An astronaut figure, part of a desk robot, stands on two rounded boots. Design the boot's upper. It sits between the round torso and a flat sole. Heights are from the plane where upper and sole meet; x is forward and y sideways from the figure's axis.

- Sole: an ellipse, 90 mm along x and 74 mm along y, centred at y = 50. A locating ring on it, 85.6 × 69.6 mm outside, stands 1.5 mm high.
- Torso: a body of revolution through radius/height 0/9, 22/10.5, 41/16.5, 56.5/30 and 63.5/46 mm.
- Two 5.5 mm posts come down from the torso at x = ±15, y = 30, and end 7.4 mm up. Screws from the sole pull on them.
- A 30 N sideways pull on the head presses one boot down with about 55 N.
- It must look like a soft, full boot.
- 2,000 a year, the same part left and right.

The boot is half an ellipsoid, 90 × 74 mm at the sole and with a 35 mm upright half axis, from which the torso's shape is cut. That gives a saddle that hugs the torso.

The saddle is itself a wall 2 mm thick. The screws squeeze the boot between sole and torso, so this wall spreads the 55 N over the torso's curve, and the rim passes it to the sole. Two 6.6 mm holes in the saddle let the posts through with about 0.5 mm of room a side. The boot therefore needs no screws of its own.

The ellipsoid's middle lies 1 mm below the rim. The sides already lean inward there, and the hollow part leaves its mould without an undercut. The open rim drops over the sole's ring, which locates it.

It is injection-moulded ABS with 2 mm walls. The shape is symmetrical fore and aft, so one mould serves both feet.

The part in CadQuery (millimetres):

```python
"""Foot. The plane where upper and sole meet lies at z = 94, so heights here are 94 more than in the brief."""

import cadquery as cq

DECK_Z = 94
WALL = 2
TORSO = ((0, 103), (22, 104.5), (41, 110.5), (56.5, 124), (63.5, 140), (65, 157), (63.5, 177), (59.5, 197), (53.5, 215), (46, 236))  # r, z
FOOT_Y, FOOT_RADII = 50, (45, 37, 35)
FOOT_SCREWS = [(-15, 30), (15, 30)]
CUP_TOP = 101
FAR = 500
SOLE_TOP = DECK_Z


def inward(points, by, tangents):
    """Points (r, z) along a smooth profile, moved into the body by a wall's thickness."""
    curve = cq.Edge.makeSpline([cq.Vector(*p) for p in points], [cq.Vector(*t) for t in tangents])
    moved = []
    for k in range(17):
        p, t = curve.positionAt(k / 16), curve.tangentAt(k / 16).normalized()
        moved.append((p.x - by * t.y, p.y + by * t.x))
    return moved


def torso(depth=0):
    tangents = ((1, 0), (-0.36, 1))
    side = inward(TORSO, depth, tangents)
    return (
        cq.Workplane("XZ")
        .spline(side, tangents=tangents)
        .lineTo(0, side[-1][1])
        .close()
        .revolve(360, (0, 0, 0), (0, 1, 0))
    )


def foot_form(depth=0):
    a, b, c = (r - depth for r in FOOT_RADII)
    # the poles lie on Y
    matrix = cq.Matrix([
        [0, a, 0, 0],
        [0, 0, -b, FOOT_Y],
        [-c, 0, 0, SOLE_TOP - 1],
        [0, 0, 0, 1],
    ])
    ellipsoid = cq.Workplane("XY").sphere(1).val().transformGeometry(matrix)
    above = cq.Workplane("XY", origin=(0, 0, SOLE_TOP - 0.5 * (depth > 0))).box(
        2 * FAR, 2 * FAR, FAR, centered=(True, True, False)
    )
    return cq.Workplane(obj=ellipsoid).intersect(above)


screws = cq.Workplane("XY", origin=(0, 0, CUP_TOP)).pushPoints(FOOT_SCREWS).circle(6.6 / 2).extrude(12)

foot = (
    foot_form()
    .cut(torso())
    .cut(foot_form(WALL).cut(torso(-WALL)))
    .cut(screws)
)

result = foot
```
